A grease nipple sits on the outside of a robot arm's shoulder, where people knock trolleys and trays against it. Design the guard round its foot.

The shoulder's outer wall is flat, painted, cast and 8 mm thick, with an M6 thread for the nipple. The nipple has a 12 mm thread, of which at least 5 mm must engage. Above the thread come a hexagon 9 mm across flats and 3 mm high, then a head that is widest 6.5 to 7.5 mm above the hexagon's seat. A socket must reach the hexagon and a grease coupler must grip the head. Keep within 40 mm of the nipple's axis, as other fittings start there. It gets wiped with a damp cloth. We need 1,200 a year.

The nipple can hold its own guard, so there are no other screws. Its seat lies 7 mm above the wall, which leaves 12 − 7 = 5 mm of thread in the casting.

The cap is turned from 6061 bar on both sides and painted. Above a 3 mm foot a cone narrows from 56 mm to 32 mm and ends 13 mm up, so that most knocks glance off. The nipple's head is widest from 13.5 mm up, just above the rim, so a coupler can grip it while the hexagon stays sunk. The 17 mm counterbore leaves room for a thin-walled socket.

Underneath, a hollow 46 mm wide and 4.5 deep lets the cap stand on its outer ring alone, so that it doesn't rock on an uneven cast face. The web under the nipple is 2.5 mm thick.

The model, in build123d:

```python
"""Shoulder cap."""

from build123d import *

CAP = (56, 32, 13)  # foot, top, height


def turned(*profile):
    """A body of revolution about z, through (diameter, z) or (diameter, z, chamfer)."""
    points = []
    for k, p in enumerate(profile):
        here, neighbours = Vector(p[0] / 2, p[1]), (profile[k - 1], profile[(k + 1) % len(profile)])
        points += [here + (Vector(q[0] / 2, q[1]) - here).normalized() * p[2] for q in neighbours] if len(p) > 2 else [here]
    with BuildPart() as body:
        with BuildSketch(Plane.XZ):
            with BuildLine():
                Polyline(*points, close=True)
            make_face()
        revolve(axis=Axis.Z)
    return body.part


NIPPLE_SEAT, CAP_HOLE, CAP_ROOM = 7, 6.2, 46

foot, top, height = CAP
with BuildPart() as cap:
    add(turned((CAP_ROOM, 0), (foot, 0), (foot, 3), (top, height), (17, height, 0.5), (17, NIPPLE_SEAT), (CAP_HOLE, NIPPLE_SEAT), (CAP_HOLE, 4.5), (CAP_ROOM, 4.5)))

result = cap.part
```
